- Job: show the installer the wiring diagram, ratings and instructions on the inside of an outdoor load center's door.
- Print: one column, 110 mm wide and 360 mm high.
- It goes on the flat, powder-coated inner face of a steel door. The flat is over 350 mm wide and 900 mm high, with nothing fixed to it.
- The door swings and slides past parts that stand close behind it, so the label may add no more than 1 mm.
- Damp air, summer heat and winter frost; no direct rain or sun while the door is shut.
- It must stay readable and in place for the life of the cabinet.
- 6,000 a year.

Paper would take up damp, and a riveted plate would need holes in a rainproof door. I use polyester film with an adhesive back, which needs no holes and does not swell.

The sheet is 127 x 381 mm. Round the 110 x 360 print that leaves borders of 8.5 mm at the sides and 10.5 at top and bottom, so a small shift between print and cut does no harm. At 0.2 mm thick it stays far inside the 1 mm allowed.

The corners have a radius of 3 mm, because a sharp corner is where a label starts to lift. The outline is a plain rectangle, so a steel-rule die cuts it in one stroke.

CAD program (build123d, mm):

```python
"""Door label. The adhesive sheet that carries the wiring diagram."""

from build123d import *

UP = (0, 0, 1)
DOWN = (0, 0, -1)
LABEL_W = 127
LABEL_L = 381
LABEL_T = 0.2


def facing(origin, way, x_dir=None):
    return Plane(origin=origin, z_dir=way, x_dir=x_dir or ((0, 1, 0) if way[0] else (1, 0, 0)))


def outline(points):
    """A flat face through (x, y) or (x, y, corner radius)."""
    points = [tuple(p) for p in points]
    if sum(a[0] * b[1] - a[1] * b[0] for a, b in zip(points, points[1:] + points[:1])) < 0:
        points.reverse()
    with BuildSketch() as face:
        Polygon(*[p[:2] for p in points], align=None)
        for x, y, radius in (p for p in points if len(p) > 2 and p[2]):
            fillet(face.vertices().sort_by_distance((x, y, 0))[0], radius)
    return face.sketch


def oblong(x0, x1, y0, y1, r=0):
    return outline([(x0, y0, r), (x1, y0, r), (x1, y1, r), (x0, y1, r)])


def along_z(face, z0, z1, mode=Mode.ADD, draft=0):
    """Extrudes a face drawn in (x, y); with draft it narrows from z0 to z1."""
    face, way = Pos(0, 0, z0) * face.face(), UP if z1 > z0 else DOWN
    prism = extrude(face if face.normal_at().dot(Vector(way)) > 0 else -face, amount=abs(z1 - z0), mode=Mode.PRIVATE).solid()
    if draft:
        prism = prism.draft(prism.faces().sort_by(Axis.Z)[1:-1], facing((0, 0, z0), way), draft)
    add(prism, mode=mode)


def block(x0, x1, y0, y1, z0, z1, mode=Mode.ADD, draft=0, r=0):
    along_z(oblong(x0, x1, y0, y1, r), z0, z1, mode, draft)


with BuildPart() as label:
    block(-LABEL_W / 2, LABEL_W / 2, -LABEL_L / 2, LABEL_L / 2, 0, LABEL_T, r=3)

result = label.part
```
